The owner of a robot vacuum should be able to change its battery with one cross screwdriver. Design the door in the underside.

Datum: robot's centre on the floor, y forward.
- The recess runs from the belly, z 10, up to a seat at z 12.2. It spans x ±57.25 and y 51.75 to 103.25, corners 4.25, less a round bay of radius 24.65 about (0, 120), where the caster sits.
- At the rear edge, windows at x ±44.0 to 48.9 open above a ledge whose top is at z 11.9; they reach back to y 47.5, and forward through the seat to y 56.6.
- At (±47.5, 95), round pockets of 8 mm go up to z 13.6, with pilot holes for 2.6 mm screws.
- The battery, 200 g, hangs over the door at z 13.6, with a foam pad 2 thick and 50 long between.

Parcel shocks of 25 g make that 49 N. The door is part of the battery's enclosure and mustn't feed a flame. Nothing may stand below the belly. 300,000 a year.

Because it encloses the battery, the door is flame-retardant PC-ABS, injection moulded. It is a flat plate of 2.2 mm that fills the recess level with the belly, with 0.25 mm of gap all round.

Two tongues hook over the rear ledge and two screws hold the front, so the owner undoes two screws instead of four. The tongues are 1.6 mm thick and reach 3 mm past the edge; the door is tilted in.

Each screw sits in a boss that rises into the chassis' pocket. Its head lies in a 5.4 mm well, 2.2 mm deep, clear of sills and carpet.

In a parcel shock the pad spreads 49 N over 50 mm between supports 93 mm apart. At the caster's bay the plate is only 43 mm wide, and sees about 24 MPa. The plate squeezes the pad from 2 to 1.4 mm, so the battery doesn't rattle.

CAD program (CadQuery, mm):

```python
"""Battery door."""

import cadquery as cq

BELLY_Z = 10
WALL = 2.2
CASTER_Y = 120
CASTER_WELL_R = 22.5
DOOR_HALF, DOOR_Y, DOOR_T = 57, (52, 103), 2.2
DOOR_SCREW, DOOR_TONGUE = (47.5, 95), (44.2, 48.6)

top = BELLY_Z + DOOR_T
screws = [DOOR_SCREW, (-DOOR_SCREW[0], DOOR_SCREW[1])]

# The battery door, with its notch round the caster.
door = (
    cq.Workplane("XY", origin=(0, sum(DOOR_Y) / 2, BELLY_Z))
    .rect(2 * DOOR_HALF, DOOR_Y[1] - DOOR_Y[0])
    .extrude(DOOR_T)
    .edges("|Z")
    .fillet(4)
)
notch = (
    cq.Workplane("XY", origin=(0, CASTER_Y, BELLY_Z - 1))
    .circle(CASTER_WELL_R + WALL + 0.2)
    .extrude(DOOR_T + 2)
)
door = door.cut(notch)

# Screw bosses
bosses = cq.Workplane("XY").workplane(offset=top - 1).pushPoints(screws).circle(7.6 / 2).extrude(13.6 - (top - 1))
door = door.union(bosses)

# Tongues, reaching out past the front edge
tongue = (
    cq.Workplane("YZ")
    .workplane(offset=DOOR_TONGUE[0])
    .polyline([
        (DOOR_Y[0] - 3, top),
        (DOOR_Y[0], top),
        (DOOR_Y[0], top - 1),
        (DOOR_Y[0] + 2.2, top - 1),
        (DOOR_Y[0] + 2.2, top + 1.6),
        (DOOR_Y[0] - 3, top + 1.6),
    ])
    .close()
    .extrude(DOOR_TONGUE[1] - DOOR_TONGUE[0])
)
door = door.union(tongue).union(tongue.mirror("YZ"))

# Screw holes, with room for the heads from below
heads = cq.Workplane("XY").workplane(offset=BELLY_Z - 1).pushPoints(screws).circle(5.4 / 2).extrude(DOOR_T + 1)
shanks = cq.Workplane("XY").workplane(offset=BELLY_Z).pushPoints(screws).circle(2.9 / 2).extrude(15 - BELLY_Z)
door = door.cut(heads).cut(shanks)

result = door
```
